An emergency stop stands on an arm above a food belt, and its 7 mm cable must stay close to the arm and its post so that it can't sag toward the product. Five guides do this, three on the flat top of the 20 mm square arm, 118 mm apart, and two on the post's flat outer face, 155 mm apart; the cable runs parallel to these faces and is threaded through with its end still bare. Each guide holds less than 1 N of cable, is hosed daily at 80 °C above or beside open food, where nothing may come loose, and 150 are needed a year.

A closed ring can't lose the cable, and since the cable's end is bare when it is threaded, the ring needs no opening. Welded on, it has no screw or clip that could drop into the food, so it is made of stainless 304 like any weldable fitting on such an arm.

It is turned from bar, 18 mm outside, 10 mm inside and 8 mm long. The bore leaves 1.5 mm round the 7 mm cable, enough to pull it through.

All four edges are rounded to 1.5 mm: the inner ones so that they don't cut the cable's jacket, the outer ones for hands and cleaning cloths. Of the 8 mm length, 5 mm stay straight on the outside and lie against the arm for the weld.

CAD program (build123d, mm):

```python
"""Cable eye."""

from build123d import *

EYE_D, EYE_BORE, EYE_L = 18, 10, 8


def ring(outer, bore, length, align=Align.CENTER, mouth=0, edge=0):
    """mouth and edge are the chamfers inside and outside."""
    with BuildPart() as part:
        Cylinder(outer / 2, length, align=align)
        if edge:
            chamfer(part.edges().filter_by(GeomType.CIRCLE), edge)
        Hole(bore / 2)
        if mouth:
            chamfer(mouths(part), mouth)
    return part.part


def mouths(part):
    """The two edges of a ring's bore."""
    return part.edges().filter_by(lambda edge: edge.is_closed).group_by(SortBy.RADIUS)[0]


with BuildPart() as part:
    add(ring(EYE_D, EYE_BORE, EYE_L))
    fillet(part.edges().filter_by(GeomType.CIRCLE), 1.5)

result = part.part
```
